We need the piece that hangs a laser welding head on a robot's tool flange, 200 a year. Datum: centre of the flange face, which looks down; x left, y to the rear, z up.

The flange is a 62 h6 disc with eight free M4 threads on a 56 mm circle, four of them on the diagonals. A 4 mm pin stands at x 24, y −10. There are 14 mm of free height round the disc above its face.

The head's back is at y −50. It has M5 threads at x ±11, z −24 and −68, and 4 mm dowels at x 0, z −18 and −74. A gas hose screws in from the left, M8, at y 22, z −66. Leave a spare M6 thread on that side for a wire guide.

The head must return to its place after removal. In the worst case the wrist's strongest axis applies its peak of 98 N m. All screws must be reachable with the head in place.

The head's position depends on two square faces and their pins, so I mill the bracket from one block of 6061 and do not weld it. It is then tumbled and anodised.

It is a box open below and behind: a 10 mm roof under the flange, a 9 mm front wall for the head, and two 9 mm side walls that tie them together. Keys reach the M4 screws from below and the M5 screws from behind. If the roof alone took the 98 N m, the stress across two screw holes would be 98,000 / 1,017 = 96 MPa, well below the alloy's yield of about 240.

A rim 3 mm high fits round the 62 mm disc and centres the bracket. The flange pin enters a radial slot and only sets the angle. The head's upper dowel has a reamed hole and the lower one a slot, so their spacing need not be exact. The left wall is thick enough for the M8 and M6 threads.

The part in build123d (millimetres):

```python
"""Head bracket."""

import math
from collections import namedtuple
from functools import cache
from build123d import *

X, Y, Z = Vector(1, 0, 0), Vector(0, 1, 0), Vector(0, 0, 1)
LEAD = 0.5  # lead-in chamfer
EDGE_BREAK = 0.5  # on the cut edges that a hand meets
RAMP_L, RAMP_ANGLE = 2.5, 20  # lead-in where a seal passes
RAMP = RAMP_L * math.tan(math.radians(RAMP_ANGLE))
POINT = 0.3  # height of a 118 degree drill point, in diameters
PITCH = {3: 0.5, 4: 0.7, 5: 0.8, 6: 1, 8: 1.25, 10: 1.5, 12: 1.75, 14: 2, 16: 2, 25: 1.5, 26: 1, 30: 1, 31: 1, 36: 1.5}
TAP_DRILL = {3: 2.5, 4: 3.3, 5: 4.2, 6: 5, 8: 6.8, 10: 8.5, 12: 10.2, 14: 12, 16: 14, 25: 23.5, 26: 25, 30: 29, 31: 30.1, 36: 34.5}
CLEAR = {3: 3.4, 4: 4.5, 5: 5.5, 6: 6.6, 8: 9, 10: 11, 12: 13.5, 14: 15.5, 16: 18}
Hole = namedtuple("Hole", "at way d depth kind")
Slot = namedtuple("Slot", "outline face depth")
SLOT_PLAY, SLOT_RUN = 0.02, 1  # across a dowel, and along the slot


def on(at, way, across=None):
    """The place at a point whose z axis looks along way."""
    way = Vector(way)
    return Plane(Vector(at), x_dir=Vector(across or (Y if abs(way.X) > 0.9 else X)), z_dir=way).location


def polar(r, angle):
    return r * math.cos(math.radians(angle)), r * math.sin(math.radians(angle))


def ring(pcd, count, start=0):
    return [polar(pcd / 2, start + 360 * k / count) for k in range(count)]


def grid(width, height, u=0, v=0):
    return [(u + a * width / 2, v + b * height / 2) for a, b in ((-1, -1), (1, -1), (1, 1), (-1, 1))]


def oblong(width, height, radius, u=0, v=0):
    """An outline: (u, v, corner radius), anticlockwise."""
    return [(*corner, radius) for corner in grid(width, height, u, v)]


def holes(face, d, depth, kind, spots=((0, 0),), below=0):
    """Holes into a face, which is a place whose z axis looks out of the metal."""
    plane = Plane(face)
    return [Hole(plane.from_local_coords((u, v, -below)), -plane.z_dir, d, depth, kind) for u, v in spots]


def dowel_slot(face, d, depth):
    """It lies along the face's x axis, which points at the other dowel or the pilot: the dowel clocks the piece, and their distance is free."""
    width = d + SLOT_PLAY
    return Slot(oblong(width + SLOT_RUN, width, width / 2), face, depth)


PIN_D = 4
TOOL_D, TOOL_SPOTS, TOOL_PIN_R, TOOL_PIN_ANGLE = 62, ring(56, 8), 26, 22.5  # eight M4 on 56, pilot 62 h6, pin 4 H7
HEAD_HALF = 35
HEAD_BACK = -50
MOUNT_BACK, MOUNT_BOTTOM, MOUNT_ROOF, MOUNT_WALL, MOUNT_PILOT = 35, -80, 10, 9, 3
MOUNT_SCREWS, GAS_AT = grid(22, 44, 0, -46), (22, -66)
MOUNT_PINS = [(0, -18), (0, -74)]
FEEDER_AT = (-17, -24)  # a spare thread in the bracket's side, for a wire guide
HEAD_SIDE = on(X * HEAD_HALF, X)
MOUNT_HOLES = [
    *holes(on(Z * MOUNT_PILOT, Z), TOOL_D, MOUNT_PILOT, "seat"),
    *holes(on((0, 0, 0), Z), CLEAR[4], MOUNT_ROOF, "thru", TOOL_SPOTS[1::2]),
    *holes(on(Y * HEAD_BACK, -Y), CLEAR[5], MOUNT_WALL, "thru", MOUNT_SCREWS),
    *holes(on(Y * HEAD_BACK, -Y), 4, MOUNT_WALL, "ream thru", MOUNT_PINS[:1]),
    *holes(HEAD_SIDE, 6, MOUNT_WALL, "tap thru", [FEEDER_AT]),
    *holes(HEAD_SIDE, 8, MOUNT_WALL, "tap thru", [GAS_AT])]
MOUNT_SLOT = dowel_slot(Rot(0, 0, -TOOL_PIN_ANGLE) * Pos(X * TOOL_PIN_R), PIN_D, 5)  # the pilot centres the bracket, and the flange's pin only clocks it
HEAD_SLOT = dowel_slot(on((MOUNT_PINS[1][0], HEAD_BACK, MOUNT_PINS[1][1]), -Y, Z), PIN_D, MOUNT_WALL)  # for the head's lower dowel


def corners(outline):
    """Each corner of an outline as (arc's start, middle, end, signed radius); a sharp corner is one point three times."""
    out = []
    for k, corner in enumerate(outline):
        a, b, c = (Vector(*p[:2]) for p in (outline[k - 1], corner, outline[(k + 1) % len(outline)]))
        radius = corner[2] if len(corner) > 2 else 0
        back, ahead = (a - b).normalized(), (c - b).normalized()
        half = math.radians(back.get_angle(ahead)) / 2
        run = radius / math.tan(half) if radius else 0
        middle = b + (back + ahead).normalized() * (radius / math.sin(half) - radius) if radius else b
        out.append((b + back * run, middle, b + ahead * run, math.copysign(radius, ahead.cross(back).Z)))
    return out


def sheet_of(outline):
    """The face inside an outline."""
    edges, bends = [], corners(outline)
    for (start, middle, end, radius), following in zip(bends, bends[1:] + bends[:1]):
        if radius:
            edges.append(Edge.make_three_point_arc(start, middle, end))
        if (following[0] - end).length > 1e-6:
            edges.append(Edge.make_line(end, following[0]))
    return Face(Wire(edges))


def prism(outline, place, z0, z1):
    plane = Plane(place)
    return Solid.extrude(sheet_of(outline).moved(plane.offset(z0).location), plane.z_dir * (z1 - z0))


def spun(profile, place=Location()):
    """A solid of revolution about the place's z axis from (r, z, corner radius) points."""
    return Solid.revolve(sheet_of(profile).moved(Plane.XZ.location), 360, Axis.Z).moved(place)


def drilled_to(hole):
    """How deep the drill's full diameter goes ahead of a tap or reamer."""
    return hole.depth + (3 * PITCH[hole.d] if hole.kind == "tap" else 1.5)


@cache
def cutter(d, depth, kind):
    r, floor = d / 2, [(d / 2, depth), (0, depth)]
    if kind == "blind":
        floor = [(r, depth), (0, depth + POINT * d)]
    if kind in ("tap", "ream"):
        core, deep = TAP_DRILL[d] if kind == "tap" else d - 0.2, drilled_to(Hole(0, 0, d, depth, kind))
        floor = [(r, depth), (core / 2, depth), (core / 2, deep), (0, deep + (POINT * core if d <= 25 else 0))]
    mouth = {"sunk thru": [(r + EDGE_BREAK, 0), (r, EDGE_BREAK)], "seat": [(r + LEAD, 0), (r, LEAD)], "seal seat": [(r + RAMP, 0), (r, RAMP_L)]}.get(kind, [(r, 0)])
    return spun([(0, 0), *mouth, *floor])


def cut(*solids):
    add(list(solids), mode=Mode.SUBTRACT)


def drill(hole_list):
    for size in dict.fromkeys(h[2:] for h in hole_list):
        cut(*(cutter(*size).moved(on(h.at, h.way)) for h in hole_list if h[2:] == size))


def mill_slot(slot):
    cut(prism(slot.outline, slot.face, -slot.depth, 0))


HERE = Location()
MOUNT_OUTLINE = oblong(2 * HEAD_HALF, MOUNT_BACK - HEAD_BACK, 3, 0, (MOUNT_BACK + HEAD_BACK) / 2)
MOUNT_POCKET = oblong(2 * (HEAD_HALF - MOUNT_WALL), 100, 10, 0, HEAD_BACK + MOUNT_WALL + 50)

with BuildPart() as part:
    add(prism(MOUNT_OUTLINE, HERE, MOUNT_BOTTOM, MOUNT_PILOT))
    cut(prism(MOUNT_POCKET, HERE, MOUNT_BOTTOM, -MOUNT_ROOF))
    drill(MOUNT_HOLES)
    mill_slot(MOUNT_SLOT)
    mill_slot(HEAD_SLOT)

result = part.part
```
